- The part closes the middle of a cooking ring on a wood stove. Pots stand on it, and the cook lifts it out hot to look at the fire or feed it.
- Measured from the cooking face downwards, the ring has a recess 146 mm across and 5 mm deep, then an opening 128 mm across. The ring is 9 mm thick.
- The lid's top must lie level with the ring, with nothing standing above it.
- Lifting tool: a hook bent from 3 mm steel wire, used from above with one hand.
- Load: a pot of up to 400 N.
- Flame below, spills above; it must come out freely at full heat.
- Quantity: 4,000 a year.

I cast the lid in grey iron and polish its top. It is a stepped disc, 142 mm across for the first 5 mm and 124 mm below, so it rests on the ring's ledge with 2 mm of play all round for growth.

The hook needs a hold that does not stand proud. A dish 66 mm across and 5 mm deep is sunk in the middle, with a bar 14 mm wide at its root running across it, level with the face. A 7 mm eye is drilled through the bar's centre, so the hook works on the full 9 mm of iron and not on the 4 mm left under the dish.

That 4 mm is enough. Even if the whole lid were so thin, 400 N spread over it would give 1.22 x 400 / (π x 4²) = 10 MPa. The step and the bar's sides are drafted for the sand mould.

The part in OpenSCAD (millimetres):

```openscad
// Lid.

$fn = 96;

STEP = 5;
COVER_T = 9;
LEDGE = 9;
SEAT_PLAY = 2;
SAND_DRAFT = 3;
SAND_R = 2;
LID_D = 146;
DISH_D = 66;
HOOK_EYE = 7;

BAR_W = 14;
BAR_DRAFT = 10;
TURNED_FN = 240;
eps = 0.01;

// Arc in the corner between a floor at y = 0 and a wall that rises from x
// and leans back by that angle, listed from the floor to the wall.
function corner_arc(x, lean, n = 12) = [
    for (i = [0:n])
        let (a = 270 - i * (90 - lean) / n)
        [x + SAND_R * (tan((90 - lean) / 2) + cos(a)), SAND_R * (1 + sin(a))]
];

// Rounded rectangle at z0 that narrows toward z1 (widens if the draft is negative).
module drafted(w, h, r, z0, z1, draft) {
    less = abs(z1 - z0) * tan(draft);
    hull()
        for (x = [-1, 1], y = [-1, 1])
            translate([x * (w / 2 - r), y * (h / 2 - r), z0])
                cylinder(h = z1 - z0, r1 = r, r2 = r - less);
}

// Stepped iron disc that lies flush in a seat of that diameter.
module cover(d) {
    r = d / 2 - SEAT_PLAY;
    draft = STEP * tan(SAND_DRAFT);
    // inner corner of the ledge
    ledge_arc = [
        for (p = corner_arc(r - LEDGE, atan(draft / (COVER_T - STEP))))
            [p[0], -STEP - p[1]]
    ];
    rotate_extrude($fn = TURNED_FN)
        polygon(concat(
            [[0, 0], [r - draft, 0], [r, -STEP]],
            ledge_arc,
            [[r - LEDGE - draft, -COVER_T], [0, -COVER_T]]
        ));
}

// Fillet along the foot of the lifting bar, sunk into the dish floor.
module bar_fillet() {
    arc = corner_arc(BAR_W / 2, BAR_DRAFT);
    inside = BAR_W / 2 - SAND_R;
    translate([0, 0, -STEP])
        rotate([90, 0, 0])
            linear_extrude(height = DISH_D - 2 * STEP + 2 * SAND_R, center = true)
                polygon(concat(
                    arc,
                    [
                        [inside, arc[len(arc) - 1][1]],
                        [inside, -SAND_R],
                        [arc[0][0], -SAND_R]
                    ]
                ));
}

module lid_casting() {
    r = DISH_D / 2;
    difference() {
        cover(LID_D);
        translate([0, 0, -STEP])
            cylinder(h = STEP + eps, r1 = r - STEP, r2 = r + eps, $fn = TURNED_FN);
    }
    drafted(BAR_W, DISH_D + 4, 3, -STEP, 0, BAR_DRAFT); // lifting bar
    bar_fillet();
    mirror([1, 0, 0]) bar_fillet();
}

difference() {
    lid_casting();
    translate([0, 0, -COVER_T - eps])
        cylinder(h = COVER_T + 2 * eps, d = HOOK_EYE);
}
```
